Between strokes of a stamping die, the brass strip must be raised 4 mm off the die face, and formed terminals lifted out of their bending die. Two narrow lifters do part of this work, each in an upright slot 3 mm across the feed and 20 mm along it, its corners rounded to at most 0.5 mm, through 25 mm of hardened steel. Below lies a 15 mm backing plate with a clear opening of 7 x 24 mm, and a 6 mm coil spring pushes up under the lifter's centre. The lifter must stop by itself with its top 4 mm above the die face, and go flush when the strip is pressed down, up to 400 times a minute. Forty are needed a year.

The slot asks for a thin bar that slides freely without tipping. With 0.03 mm of play a side, the section is 2.94 x 19.94 mm. Both wide flanks and one narrow one run clear from end to end, so they can be ground through after hardening; the other narrow one can be ground only down to the heel described below. O1 suits the sliding wear, and the blank is simply sawn and milled. 

The bar is 38 mm high: 4 mm of lift, 25 mm in the slot and 9 mm below it. On that lowest 9 mm a heel stands out 1.5 mm on one narrow side and meets the underside of the die, which stops the upward stroke. In the 15 mm backing this leaves 6 mm to go down, 2 mm more than the work needs. A plain corner above the heel would give the grinding wheel no run-out; the radius that the wheel leaves there would catch the slot's edge, only 0.03 mm away, before the heel seats. So a groove 1 mm high and 0.3 mm deep runs across this narrow side, directly above the heel. It is cut before the bar is hardened.

The two short top edges are rounded to 1 mm, so that the moving strip does not catch on them.

The part in FreeCAD (millimetres):

```python
"""Bar lifter."""

import FreeCAD as App
import Part
from FreeCAD import Vector

DIE_T = 25
LIFT = 4
CORNER = 0.5
NOSE = 1
HEEL_W = 4
HEEL_OUT = 1.5
HEAD_H = 5
BAR_W = 3
BAR_L = 20
GUIDE_PLAY = 0.03
LIFTER_HEAD_H = 9
UNDERCUT_H = 1  # run-out for the grinding wheel
UNDERCUT_DEPTH = 0.3
BAR_SECTION = (0, 0, BAR_W - 2 * GUIDE_PLAY, BAR_L - 2 * GUIDE_PLAY)
TOL = 1e-6


def block(box, height, radius=CORNER):
    x, y, w, l = box
    body = Part.makeBox(w, l, height, Vector(x - w / 2, y - l / 2, 0))
    upright = [e for e in body.Edges if abs(e.CenterOfMass.z - height / 2) < TOL]
    return body.makeFillet(radius, upright)


def heel_width(width):
    return min(HEEL_W, width - 2 * CORNER)


def heeled_block(box, height, heel_z, heel_h=HEAD_H, nose_at=None):
    """An upright block with a heel on its near side; nose_at rounds two edges of its bottom (0) or top (-1)."""
    x, y, w, l = box
    body = block(box, height)
    if nose_at is not None:
        nose_z = (0, height)[nose_at]
        side = Part.makeBox(2 * w, l, height, Vector(x - w, y - l / 2, 0))
        nose_edges = [
            e for e in side.Edges
            if abs(e.CenterOfMass.x - x) < TOL and abs(e.CenterOfMass.z - nose_z) < TOL
        ]
        body = body.common(side.makeFillet(NOSE, nose_edges))
    heel_w = heel_width(w)
    heel = Part.makeBox(heel_w, HEEL_OUT, heel_h,
                        Vector(x - heel_w / 2, y - l / 2 - HEEL_OUT, heel_z))
    return body.fuse(heel).removeSplitter()


bar = heeled_block(BAR_SECTION, LIFTER_HEAD_H + DIE_T + LIFT, 0, LIFTER_HEAD_H, nose_at=-1)

# The undercut crosses the near side directly above the heel, and is cut before hardening
undercut_y = UNDERCUT_DEPTH - BAR_SECTION[3] / 2
undercut = Part.makeBox(2 * BAR_W, BAR_L, UNDERCUT_H,
                        Vector(-BAR_W, undercut_y - BAR_L, LIFTER_HEAD_H))
bar = bar.cut(undercut).removeSplitter()

result = bar
Part.show(result)
```
